- Turns the innermost sleeve of a hollow robot wrist, which drives the tool flange.
- Datum: z along the sleeve (mm).
- Sleeve: 48.98 journal with two keys, 4 wide and 12 long, opposite each other at z 109.5–121.5.
- Bearing inner ring: ends at z 109, with a face from 50 to 55 across. The gear must not touch the outer ring.
- Lock nut, 58 across: clamps at z 122, and closes the bearing's preload through the gear.
- Pinion: module 1.25, 20 teeth, 20°, z 111.5–121.5, centre 53.75 from the axis.
- Housing: 88 across, floor at z 125.
- Torque: 42 N m rated, 84 N m peak, reversing. Play shows at the gun.
- Grease; 300 a year.

Two jobs meet in this gear: it passes torque, and it is the spacer through which the nut loads the bearing. Its hub therefore runs the full 13 mm from ring to nut, and starts 55 mm across so that it touches the inner ring only.

The centre distance gives 2 × 53.75 / 1.25 − 20 = 66 teeth, 85 mm over the tips, which clears the housing by 1.5 mm. At peak a tooth takes 84 / 0.04125 = 2,040 N on the 9.5 mm where gear and pinion overlap, roughly 400 MPa at the root. That calls for case-hardened 16MnCr5.

Each key takes 84 / 0.0245 / 2 = 1,700 N, so the bore has two keyways.

The 49 mm bore is ground and slides on by hand. Teeth are only 0.06 mm thin, to keep play at the gun small while leaving room for run-out after hardening.

The part in CadQuery (millimetres):

```python
"""J6 gear."""

import math
import cadquery as cq

KEYWAY = {4: (2.5, 1.8), 5: (3, 2.3), 6: (3.5, 2.8)}  # DIN 6885: depth in the shaft, in the hub
LEAD = 0.5  # lead-in chamfer
SPUR_BACKLASH = 0.06  # off each spur tooth in the wrist: a mesh takes 0.16 of run-out and centre error, as hardened
SPUR_MODULE = 1.25
J6_TRAIN = {"wheel": 66, "z": (111, 121)}
INNER_BEARING, INNER_BEARING_Z = (50, 65, 7), (36, 102)
INNER_NUT = {"z": (122, 126)}
J6_SEAT = {"d": 49, "key": 4}


def cos(a):
    return math.cos(math.radians(a))


def corners(profile):
    """(radius, z) round a turned section that is given as (diameter, z) or (diameter, z, chamfer)."""
    points, out = [cq.Vector(p[0] / 2, p[1]) for p in profile], []
    for k, p in enumerate(points):
        sides = (points[k - 1], points[(k + 1) % len(points)])
        out += [p + (q - p).normalized() * profile[k][2] for q in sides] if len(profile[k]) > 2 else [p]
    return [(p.x, p.y) for p in out]


def half_tooth(module, teeth, r, backlash):
    """Half the angle, in radians, that a 20 degree involute tooth fills at radius r."""
    pitch = module * teeth / 2
    involute = lambda radius: math.tan(a := math.acos(min(1, pitch * cos(20) / radius))) - a
    return (math.pi * module / 2 - backlash) / 2 / pitch + involute(pitch) - involute(r)


def spur_gaps(module, teeth, z, backlash=SPUR_BACKLASH):
    """The ring outside the teeth, to cut from the turned blank."""
    pitch = module * teeth / 2
    root, tip = pitch - 1.25 * module, pitch + module
    start = pitch * cos(20) if pitch * cos(20) > root + 0.1 else root

    def at(r, side, n):
        a = 2 * math.pi * n / teeth + side * half_tooth(module, teeth, r, backlash)
        return r * math.cos(a), r * math.sin(a)

    rim = cq.Workplane("XY", origin=(0, 0, z[0])).circle(module * (teeth + 6) / 2).moveTo(*at(root, -1, 0))
    for k in range(teeth):
        if k > 0:
            rim = rim.lineTo(*at(root, -1, k))
        if start > root:
            rim = rim.lineTo(*at(start, -1, k))
        rim = (
            rim.threePointArc(at(pitch, -1, k), at(tip, -1, k))
            .lineTo(*at(tip, 1, k))
            .threePointArc(at(pitch, 1, k), at(start, 1, k))
        )
        if start > root:
            rim = rim.lineTo(*at(root, 1, k))
    return rim.close().extrude(z[1] - z[0])


def tip_d(module, teeth):
    return module * (teeth + 2) + 0.02


INNER_SEAT = INNER_BEARING_Z[1] + INNER_BEARING[2]
J6_TIP = tip_d(SPUR_MODULE, J6_TRAIN["wheel"])
J6_GEAR = [
    (J6_SEAT["d"], INNER_SEAT, LEAD),
    (55, INNER_SEAT),
    (59, J6_TRAIN["z"][0]),
    (J6_TIP, J6_TRAIN["z"][0], LEAD),
    (J6_TIP, J6_TRAIN["z"][1], LEAD),
    (62, J6_TRAIN["z"][1]),
    (62, INNER_NUT["z"][0], LEAD),
    (J6_SEAT["d"], INNER_NUT["z"][0], 0.3),
]

# one box across the bore cuts both keyways
keyways = cq.Workplane("XY").box(J6_SEAT["d"] + 2 * KEYWAY[J6_SEAT["key"]][1], J6_SEAT["key"], 1000)

gear = (
    cq.Workplane("XZ")
    .polyline(corners(J6_GEAR))
    .close()
    .revolve(360, (0, 0), (0, 1))
    .cut(keyways)
    .cut(spur_gaps(SPUR_MODULE, J6_TRAIN["wheel"], J6_TRAIN["z"]))
)

result = gear
```
